Two hatches in a cart's deck, one over the battery and one over the drive, take the same removable cover. We need its plate; three ribs, 300 mm apart, will stiffen it from below.

Lengths run from the hatch's inner end. The opening is 890 mm wide and 1,245 mm long, to the end of the cart. The plate lies on ledges 840 mm apart and on a beam at each end, all 10 mm below the deck's surface, and must finish flush. M10 countersunk screws go into a tapped lug in each corner, at 390 mm either side of the centreline, at 80 and 1,103 mm.

The deck carries 20 kPa. A crane lifts the cover, about 100 kg with its ribs, by two M10 eyebolts.

Charging gas rises through a row of 29 holes in each ledge of the battery hatch, 22 mm in diameter, centred 442 mm from the centreline. At least 61 cm² must stay open past the cover. 120 a year.

The gas sets the width. Each millimetre of side gap opens about 2 x 29 x 22 = 1,276 mm², so 61 cm² asks for 4.8 mm. I leave 6 mm on each side, which gives about 75 cm². The plate is then 878 mm wide and still laps each ledge by 19 mm.

It is 10 mm S235, to finish flush. Between ribs the load bends it to 0.02 x 300² / 8 / 16.7 = 13 MPa. Laser cutting gives the outline, 1,243 mm long with a 2 mm gap at the inner end and corners rounded to 2 mm.

Four 11 mm holes are countersunk to 22.4 mm, so the screw heads lie flush. Two M10 threads for the eyebolts stand 250 mm either side of the centreline and 625 mm along, 6 mm beyond the balance point. That point lies only about 45 mm below where the eyes are held, so the cover hangs with its inner end about 8° low; a push of 10 N on the outer end levels it. The top edges are chamfered 0.5 mm.

The part in build123d (millimetres):

```python
"""Deck cover. Y counts from the cart's middle, so the hatch's inner end is at Y = 1005; Z = 0 is the plate's underside."""

from build123d import *

DECK_L = 4500
DECK_T = 10
BEAM_W = 100
END_T = 12
SEAM_X, SEAM_Y, SEAM_GAP = 445, 1005, 2  # the covers lie inside SEAM_X and beyond SEAM_Y
SIDE_SEAM = 6  # the near cover's side seams vent the battery bay: 75 cm2, where EN 62485-3 asks 61 for these cells
LEDGE_X = 420
COVER_LUG = 60  # a square plate in each corner of a hatch takes one of the cover's screws
COVER_EYE_X, COVER_EYE_Y = 250, 1630  # M10 for the eyebolts that lift a cover
EDGE_BREAK = 0.5  # chamfer on the plates' cut edges that a hand meets
CLEAR = {3: 3.2, 5: 5.5, 6: 6.6, 8: 9, 10: 11, 12: 13.5, 16: 17.5, 20: 22, 24: 26}
FRAME_Y = DECK_L / 2 - END_T
BEAM_Y = FRAME_Y - BEAM_W
LEDGE_FROM = SEAM_Y + BEAM_W / 2
LEDGE_L, LEDGE_MID = BEAM_Y - LEDGE_FROM, (BEAM_Y + LEDGE_FROM) / 2
COVER_W, COVER_FROM = 2 * (SEAM_X - SIDE_SEAM), SEAM_Y + SEAM_GAP
HIGH = (Align.CENTER, Align.CENTER, Align.MAX)
BOTH = (-1, 1)
COVER_SCREWS = [(s * (LEDGE_X - COVER_LUG / 2), LEDGE_MID + e * (LEDGE_L - COVER_LUG) / 2) for s in BOTH for e in BOTH]
COVER_EYES = [(s * COVER_EYE_X, COVER_EYE_Y) for s in BOTH]


def outline(points, plane=Plane.XY):
    """A polygon; a third number rounds that corner."""
    with BuildSketch(plane) as sketch:
        Polygon(*[p[:2] for p in points], align=None)
        for x, y, radius in (p for p in points if len(p) == 3):
            fillet(sketch.vertices().sort_by_distance((x, y, 0))[0], radius)
    return sketch.sketch


def mirrored(half):
    """The points of a right half, and then those of the left."""
    return [*half, *[(-p[0], *p[1:]) for p in reversed(half)]]


def holes(d, depth, places):
    """Plain holes that go down from each place."""
    with Locations(*places):
        Cylinder(d / 2, depth, align=HIGH, mode=Mode.SUBTRACT)


def break_edges(plate, under=True, where=lambda x, y, z: True):
    """Chamfers a flat plate's outline on top and underneath, or those edges of it that welding leaves free."""
    faces = plate.faces().sort_by(Axis.Z)
    chamfer([edge for face in (faces[-1], faces[0])[:1 + under] for edge in face.outer_wire().edges() if where(*edge.center())], EDGE_BREAK)


def at_height(points, z):
    return [(x, y, z) for x, y in points]


SUNK_HEAD = 22.4  # ISO 10642 M10

with BuildPart() as cover:
    extrude(outline(mirrored([(COVER_W / 2, COVER_FROM, 2), (COVER_W / 2, DECK_L / 2, 2)])), amount=DECK_T)
    with Locations(*at_height(COVER_SCREWS, DECK_T)):
        CounterSinkHole(CLEAR[10] / 2, SUNK_HEAD / 2, counter_sink_angle=90)
    holes(10, DECK_T, at_height(COVER_EYES, DECK_T))
    break_edges(cover, under=False)

result = cover.part
```
